- Soft cover for an idle roller that holds carrier tape down on a toothed sprocket.
- Datum: rear end of the roller's core, which is 36 across and 76 long.
- Sprocket: its pins' middle plane is 5.95 from the datum. Pins are 0.9 wide and stand 1.5 above the rim. The rim reaches from 1.55 behind that plane to 0.45 in front.
- With its arm level, the roller's axis is 23 above the rim.
- Tape: 0.3 thick and up to 72 wide, running at up to 150 mm/s.
- Load: about 10 N on the sprocket.
- It must not mark the tape or touch the pins.
- Yearly need: 120.

The surface has to grip thin plastic tape without marking it, which calls for an elastomer that wears well. Cast urethane tube suits that and can be turned like metal, so 120 a year need no mould.

The tyre is 46 mm across, which rests it on the rim with the arm level, and covers the whole 76 mm core with a 5 mm wall.

A groove lets the pins pass. It is 1.6 mm wide, leaving 0.35 mm on either side of a pin, and its floor is 42 mm across. That makes it 2 mm deep for pins 1.5 mm high. The rim is narrow, so a wider groove would cost support: as it is, the tyre bears on a strip of 1.55 − 0.8 = 0.75 mm behind the groove. Both ends have 0.5 mm chamfers.

CAD program (CadQuery, mm):

```python
"""Pinch tyre."""

import cadquery as cq

TAPE_PLAY = 0.4
HOLE_EDGE = 1.75
REAR_Y = 10
HOLE_Y = REAR_Y - TAPE_PLAY / 2 - HOLE_EDGE
PINCH_D = 46
PINCH_CORE_D = 36
PINCH_L = 76
PINCH_Y = 14
PINCH_GROOVE = (42, 1.6)


groove = (  # the pins run in it
    cq.Workplane("XY", origin=(0, 0, PINCH_Y - HOLE_Y))
    .circle(PINCH_D)
    .circle(PINCH_GROOVE[0] / 2)
    .extrude(PINCH_GROOVE[1] / 2, both=True)
)
piece = (
    cq.Workplane("XY")
    .circle(PINCH_D / 2)
    .extrude(PINCH_L)
    .faces("<Z or >Z")
    .edges()
    .chamfer(0.5)
    .faces(">Z")
    .workplane()
    .hole(PINCH_CORE_D)
    .cut(groove)
)

result = piece
```
